A robot's wrist fork swings on a reducer at one side and on this part at the other. A small drive shaft also runs through its middle. Distances are from the wrist's centre, outward.

- Wrist housing: face at 70 mm, with a 56 mm bore 21 mm deep, then an open room; six M5 threads on an 80 mm circle, the first at 30°.
- Fork: on the wrist before this part. Its inner wall is at 79 mm, and a 95 mm bore runs from there to 102 mm. The part goes in through this bore, which then takes a 60 × 95 × 18 mm ball bearing at 82 to 100 mm.
- Drive shaft: two 20 × 42 × 12 mm bearings at 35 to 47 and 91 to 103 mm, located at their inner faces, with 0.1 mm of end float. Between them the shaft is 25 mm thick. A mitre gear on its inner end pushes it outward.
- A gear hub begins at 103 mm.
- Up to 3.5 kN across the fork bearing; ±120° of swing.
- Grease-packed. 100 a year.

But for the six screw holes, all the surfaces are round and share one axis, so the part is turned, from C45 bar, and then drilled. Steel grows as the bearings' rings do, so their fits stay the same when the wrist warms.

A 94 mm flange, 6 mm thick, sits on the housing and leaves 3 mm to the fork. It passes through the fork's bore, and the heads of its M5 screws, 5 mm high, stand in that bore and end 1 mm short of the bearing. Behind the flange a 55.96 mm spigot centres the part and runs on to 35 mm, where it carries the inner shaft bearing. In front, a 68 mm shoulder stops the fork bearing, and the journal is ground to 60.01 mm.

The bore has a 42 mm seat at each end and 36 mm between them, which gives both shaft bearings a shoulder. The shoulders stand 0.1 mm closer than the bearings' spacing, for the end float.

Under the fork bearing 9 mm of wall remains. At 3.5 kN, acting 15 mm from the flange, the part bends at about 2 MPa, so strength is ample.

The part in build123d (millimetres):

```python
"""Trunnion."""

import math
from functools import cache
from build123d import *

EDGE = 0.5  # lead-in chamfer
SLIP = 0.04
K5 = 0.01
SHIM = 1  # picked from 0.6 to 1.4, in steps of 0.02, to set a mitre gear's mesh
CLEARANCE = {3: 3.4, 4: 4.5, 5: 5.5, 6: 6.6, 8: 9, 10: 11, 12: 13.5, 16: 17.5, 20: 22}
COUNTERBORE = {5: 10, 6: 11, 8: 14, 10: 18, 12: 20, 16: 26}


def polar(radius, angle):
    return radius * math.cos(math.radians(angle)), radius * math.sin(math.radians(angle))


def ring(diameter, count, start=0, centre=(0, 0)):
    """Evenly spaced places on a circle."""
    spots = [polar(diameter / 2, start + 360 * k / count) for k in range(count)]
    return [(centre[0] + x, centre[1] + y) for x, y in spots]


WRIST_LEFT = 70
SMALL_MITRE = dict(module=2.5, teeth=20, face=9, back=35, front=18, hub=26, bore=14, key=5, shim=(14.1, 26, SHIM))
CROSS_BEARING = (20, 42, 12)
CARTRIDGE_D = 56
CARTRIDGE_TO = 103
CROSS_FLOAT = 0.1
TRUNNION_BEARING, TRUNNION_FLANGE_D, TRUNNION_SCREWS = (60, 95, 18), 94, ring(80, 6, 30)  # 6012
TRUNNION_FLANGE = 6
TRUNNION_BEARING_AT = 82


def section(outside, inside=(), edge=EDGE):
    """Half section (radius, z) of a round piece from its steps, with the square outer corners broken."""
    def along(steps):
        return [p for d, z0, z1, *end in steps for p in ((d / 2, z0), ((end[0] if end else d) / 2, z1))]

    low, high = outside[0][1], outside[-1][2]
    hollow = along(inside)
    if not inside or inside[0][1] > low:
        hollow = [(0, low), (0, inside[0][1] if inside else high), *hollow]
    if inside and inside[-1][2] < high:
        hollow += [(0, inside[-1][2]), (0, high)]
    points = along(outside) + hollow[::-1]
    points = [p for p, before in zip(points, points[-1:] + points) if p != before]
    broken = []
    for a, b, c in zip(points[-1:] + points, points, points[1:] + points[:1]):
        into, out = Vector(b) - Vector(a), Vector(c) - Vector(b)
        if edge and b[0] and min(into.length, out.length) > 1.5 * edge and into.normalized().cross(out.normalized()).Z > 0.999:
            broken += [tuple(Vector(b) - into.normalized() * edge)[:2], tuple(Vector(b) + out.normalized() * edge)[:2]]
        else:
            broken.append(b)
    return broken


def spun(points):
    with BuildPart(mode=Mode.PRIVATE) as body:
        with BuildSketch(Plane.XZ):
            Polygon(*points, align=None)
        revolve(axis=Axis.Z)
    return body.part


def place(body, plane=Plane.XY, spots=((0, 0),), mode=Mode.ADD):
    with Locations(plane), Locations(*spots):
        add(body, mode=mode)


def turned(points, plane=Plane.XY):
    place(spun(points), plane)


def bore(plane, *steps, at=((0, 0),)):
    place(spun(section(steps, edge=0)), plane, at, Mode.SUBTRACT)


def screw_holes(plane, spots, thread, depth, sunk=0):
    steps = [(CLEARANCE[thread], -depth, -sunk)] + ([(COUNTERBORE[thread], -sunk, 0)] if sunk else [])
    bore(plane, *steps, at=spots)


CROSS_BEARINGS_AT = (SMALL_MITRE["back"], CARTRIDGE_TO - CROSS_BEARING[2])


def cross_shaft_bores():
    """The outer rings' load stands still, so they slip into H7 seats. The mitre gear's thrust holds the first against its shoulder."""
    (inner, outer), (_, d, width) = CROSS_BEARINGS_AT, CROSS_BEARING
    return [(d, inner, inner + width), (d - 6, inner + width, outer - CROSS_FLOAT), (d, outer - CROSS_FLOAT, CARTRIDGE_TO)]


def trunnion_section():
    flange, d = WRIST_LEFT + TRUNNION_FLANGE, TRUNNION_BEARING[0]
    return section([(CARTRIDGE_D - SLIP, CROSS_BEARINGS_AT[0], WRIST_LEFT), (TRUNNION_FLANGE_D, WRIST_LEFT, flange), (d + 8, flange, TRUNNION_BEARING_AT),
                    (d + K5, TRUNNION_BEARING_AT, CARTRIDGE_TO)], cross_shaft_bores())


@cache
def make_trunnion():
    with BuildPart() as trunnion:
        turned(trunnion_section())
        screw_holes(Plane.XY.offset(WRIST_LEFT + TRUNNION_FLANGE), TRUNNION_SCREWS, 5, TRUNNION_FLANGE)
    return trunnion.part


result = make_trunnion()
```
